Background: a drone's forward camera needs a holder that also closes the front of the canopy.

Requirements, with x aft, y right, z up from the floor:
- Camera: axis level at y 0, z 62, looking forward. Barrel's front at x −70.4, its domed glass reaching x −71.1; barrel 6 mm across and 4.5 long; behind it a body 8 × 8 × 4 with a ribbon at its back.
- Canopy opening: a plane that leans back 19° downward from (x −72, z 70.6). Half-width about 9 at z 51.3, 7.6 at z 62, 6.9 at z 70; crown near z 71.6. The canopy's edge lies 1.3 mm behind that plane.
- Belly: top of the chin at z 51.3. A rib with its front face at x −57.5, 1.3 thick, has slots 1.9 wide at y 0 and ±4.4, open upward from z 53.05. A screwdriver reaches it from behind.
- The camera must not tilt in knocks.
- 50,000 a year; the most visible face of the product.

The face is an ABS plate, 1.2 mm thick along x, that leans with the canopy's opening and follows its outline. It stops 0.1 mm ahead of the canopy's edge.

The camera looks level while the face leans, so an 8.4 mm ring stands out of the plate to x −71.3 and squares the opening to the lens. Behind it the barrel sits in a 6.1 mm bore that widens forward. The square body enters an 8.1 mm pocket 3 mm deep, which stops it from turning. About 1 mm of the body stays proud, where the ribbon leaves. Both fits are 0.1 mm loose and the pocket is open behind, so the body is glued in.

One screw holds the part to the rib. A single screw would let it swing, so two 1.7 mm pegs enter the outer slots at y ±4.4. The screw boss ends on the rib's face, and the pegs reach 1.2 mm into its 1.3 mm.

Bore, pocket, boss and pegs all run along x, so two mould halves are enough.

Thick plastic behind the face's 1.2 mm would show as sink marks. A solid block round the barrel would be over 3 mm thick at the upper corners, and a solid boss would have a root of 3.6 mm. So the pocket's corners run on to the back of the plate as four three-sided recesses. They leave a sleeve round the barrel, 8.1 mm across between opposite recesses, as the body's seat, and no wall there is thicker than about 2 mm. The screw's hole is 7.4 mm deep and ends just short of the plate, so the boss's root is a wall of 1.2 mm. The sleeve, the boss's wall and the pegs' 2 mm roots can still leave faint marks, and the face has a spark-eroded texture to hide them.

If the ring ended at x −71, the domed glass would stand 0.1 mm ahead of it, and a branch at its height would strike the camera first. So the ring reaches 0.2 mm ahead of the glass. Its bore is 6.3 mm wide there and clears the lens's 90° view.

The model, in build123d:

```python
"""Nose housing. The mould is spark-eroded where it forms the face."""

from functools import cache
from math import atan2, cos, hypot, radians, sin, tan
from build123d import *

WALL = 1.2
DRAFT = 1
FINE_DRAFT = 0.6
GAP = 0.1
SCREW_D = 1.7
PILOT_D = 1.3
BOSS_D = 3.6
NOSE_ROWS = [(-73, 70, 6.8, 68, 0.5, 7.1, 61, 7.3, 53), (-69, 79, 7, 76.5, 0.6, 7.5, 65, 7.8, 54), (-65, 85.5, 7.4, 83, 0.7, 8.6, 69, 9.2, 55), (-58, 91.9, 8, 89.7, 0.7, 11.8, 75, 13.8, 58),
             (-54, 94.8, 8.2, 92.6, 0.7, 14.3, 78, 16.6, 59.7), (-51, 96.6, 8.4, 94.5, 0.7, 16.2, 80, 18.7, 61)]
BODY_ROWS = [NOSE_ROWS[-1], (-48, 98.3, 8.5, 96.3, 0.7, 16.9, 83.8, 18.7, 65), (-43, 100.8, 8.6, 98.8, 0.7, 17.8, 90, 18.6, 72), (-32, 105, 8.6, 103.2, 0.6, 18, 98.5, 18.3, 86), (-22, 107.6, 8.2, 106, 0.5, 17.6, 101.5, 18.3, 94), (-12, 109.2, 7.6, 107.9, 0.1, 17.4, 104, 18.2, 96.5),
             (-6, 109.1, 7, 108.1, 0, 17, 105.2, 17.4, 97), (2, 108, 6.4, 107, 0, 13.3, 104.8, 13.6, 97), (10, 106.6, 6, 105.6, 0, 12.4, 103.5, 12.8, 96), (30, 102.7, 6, 101.7, 0, 12.2, 99.6, 12.7, 92.5),
             (48, 98.8, 5.8, 97.8, 0, 11.9, 95.8, 12.4, 88.5), (57, 96.6, 5, 95.7, 0, 10.4, 93.8, 10.8, 86.5), (63, 94.8, 4, 94, 0, 7.9, 92.4, 8.2, 85), (67.5, 91.6, 2.4, 91.1, 0, 4.4, 90.2, 4.6, 83)]
LOFT_FLOOR = 40
CHIN_Z, NOSE_TOP, NOSE_LEAN = 51.3, (-72, 70.6), 19  # the nose face leans back from its top edge
NOSE_RIB_X, NOSE_PEG_Y, NOSE_SCREW_Z = -57.5, 4.4, 54  # one screw between two pegs
CAMERA_Z = 62
CAMERA_X = -70.4
LENS_RING_D = 8.4
CAMERA_W = 8
CAMERA_BODY = 4
BARREL_D = 6
BARREL_L = 4.5


def profile(plane, points, radius=0):
    """A polygon on the plane, as a sketch."""
    turn = sum(a[0] * b[1] - b[0] * a[1] for a, b in zip(points, [*points[1:], points[0]]))
    with BuildSketch(plane) as sketch:
        Polygon(*(points if turn > 0 else points[::-1]), align=None)
        if radius:
            fillet(sketch.vertices(), radius)
    return sketch.sketch


def cone(at, way, d, length, draft=DRAFT):
    """A boss or core pin that is d across at its foot and narrows along way."""
    foot, head = d / 2, d / 2 - length * tan(radians(draft))
    plane = Plane(origin=at, z_dir=way)
    return Solid.make_cone(foot, head, length, plane) if draft else Solid.make_cylinder(foot, length, plane)


def blend(rows, count):
    """Rows at even steps on curves that pass through the given ones and never overshoot them."""
    steps = [hypot(b[0] - a[0], max(abs(v - u) for u, v in zip(a[1:4], b[1:4]))) for a, b in zip(rows, rows[1:])]
    rates = [[(v - u) / h for u, v in zip(a, b)] for a, b, h in zip(rows, rows[1:], steps)]
    slopes = [rates[0], *([2 * p * q / (p + q) if p * q > 0 else 0 for p, q in zip(a, b)] for a, b in zip(rates, rates[1:])), rates[-1]]
    out = []
    for i in range(count):
        s, k = i * sum(steps) / (count - 1), 0
        while k < len(steps) - 1 and s > steps[k]:
            s, k = s - steps[k], k + 1
        t, h = s / steps[k], steps[k]
        out.append([(1 + 2 * t) * (1 - t) ** 2 * a + t * (1 - t) ** 2 * h * p + t * t * (3 - 2 * t) * b + t * t * (t - 1) * h * q for a, b, p, q in zip(rows[k], rows[k + 1], slopes[k], slopes[k + 1])])
    return out


def canopy_section(x, top, wc, zc, step, wk, zk, ws, zs):
    """Across the canopy at x: a crowned spine with a small step at each edge, a shoulder and a drafted side."""
    edge_y, edge_z = wc - 0.8, zc + step + 1.5 * (top - zc - step) / wc
    foot = ws + (zs - LOFT_FLOOR) * tan(radians(FINE_DRAFT))
    edges = [Edge.make_bezier((x, -edge_y, edge_z), (x, 0, 2 * top - edge_z), (x, edge_y, edge_z)), Edge.make_line((x, foot, LOFT_FLOOR), (x, -foot, LOFT_FLOOR))]
    for s in (-1, 1):
        edges += [Edge.make_line((x, s * edge_y, edge_z), (x, s * wc, zc)), Edge.make_bezier((x, s * wc, zc), (x, s * wk, zk), (x, s * ws, zs)), Edge.make_line((x, s * ws, zs), (x, s * foot, LOFT_FLOOR))]
    return Wire(edges)


@cache
def canopy_body(wall=0):
    """The canopy's outer body, or with a wall the room inside it."""
    nose = blend(NOSE_ROWS, 9)
    rows = nose + blend(BODY_ROWS, 36)[1:]
    if wall:
        inner = []
        for k, (x, top, wc, zc, step, wk, zk, ws, zs) in enumerate(rows):
            near = rows[max(k - 1, 0):k + 2]
            down, side = (wall * max(hypot(1, (b[i] - a[i]) / (b[0] - a[0])) for a, b in zip(near, near[1:])) for i in (1, 7))
            lean = atan2(zc - zk, wk - wc)
            inner.append([x, top - down, wc - side * sin(lean), zc + step / 2 - down, 0, wk - side, zk - down * cos(lean), ws - side, zs - wall / 2])
        rows = [row for row in inner if row[0] < inner[-1][0] - 0.7 * wall]
    front, rear = (Solid.make_loft([canopy_section(*row) for row in part]) for part in (rows[:len(nose)], rows[len(nose) - 1:]))
    return front.fuse(rear)


def nose_x(z, behind=0):
    return NOSE_TOP[0] + (NOSE_TOP[1] - z) * tan(radians(NOSE_LEAN)) + behind


def camera_pocket(plane, depth):
    """A solid block for the walls round a camera's body, standing on the plane."""
    with BuildPart() as pocket:
        with BuildSketch(plane):
            Rectangle(CAMERA_W + 2.2, CAMERA_W + 2.2)
        extrude(amount=depth, taper=FINE_DRAFT)
    return pocket.part


seat = CAMERA_X + BARREL_L
with BuildPart() as nose:
    extrude(profile(Plane.XZ, [(nose_x(CHIN_Z), CHIN_Z), (nose_x(CHIN_Z, WALL), CHIN_Z), (nose_x(80, WALL), 80), (nose_x(80), 80)]), 20, both=True)
    add(canopy_body().translate((-GAP, 0, 0)), mode=Mode.INTERSECT)
    ahead = extrude(profile(Plane.XZ, [(nose_x(40, WALL / 2), 40), (-90, 40), (-90, 80), (nose_x(80, WALL / 2), 80)]), 20, both=True, mode=Mode.PRIVATE)
    add(cone((CAMERA_X - 0.9, 0, CAMERA_Z), (1, 0, 0), LENS_RING_D, 5, -3) & ahead)  # stands ahead of the domed glass
    add(camera_pocket(Plane.YZ.shift_origin((0, 0, CAMERA_Z)).offset(CAMERA_X - 1), BARREL_L + CAMERA_BODY) - ahead)
    with BuildSketch(Plane.YZ.shift_origin((0, 0, CAMERA_Z)).offset(seat)):
        Rectangle(CAMERA_W + GAP, CAMERA_W + GAP)
    extrude(amount=CAMERA_BODY, taper=-FINE_DRAFT, mode=Mode.SUBTRACT)
    half, leg = CAMERA_W / 2, 2.3
    for y, z in ((-1, -1), (-1, 1), (1, -1), (1, 1)):  # the pocket's corners run on to the plate's back, against sink marks
        corner = [(y * half, CAMERA_Z + z * half), (y * (half - leg), CAMERA_Z + z * half), (y * half, CAMERA_Z + z * (half - leg))]
        recess = extrude(profile(Plane.YZ.offset(seat), corner), -4, taper=FINE_DRAFT, mode=Mode.PRIVATE)
        add(recess - ahead.translate((WALL / 2, 0, 0)), mode=Mode.SUBTRACT)
    add(cone((seat, 0, CAMERA_Z), (-1, 0, 0), BARREL_D + GAP, 8, -DRAFT), mode=Mode.SUBTRACT)
    for s in (-1, 1):
        add(cone((NOSE_RIB_X + WALL, s * NOSE_PEG_Y, NOSE_SCREW_Z), (-1, 0, 0), SCREW_D, 12, -DRAFT) - ahead)
    add(cone((NOSE_RIB_X, 0, NOSE_SCREW_Z), (-1, 0, 0), BOSS_D - 0.2, 11, -FINE_DRAFT) - ahead)
    add(cone((NOSE_RIB_X, 0, NOSE_SCREW_Z), (-1, 0, 0), PILOT_D, 7.4, FINE_DRAFT), mode=Mode.SUBTRACT)  # cores the boss almost to the plate

result = nose.part
```
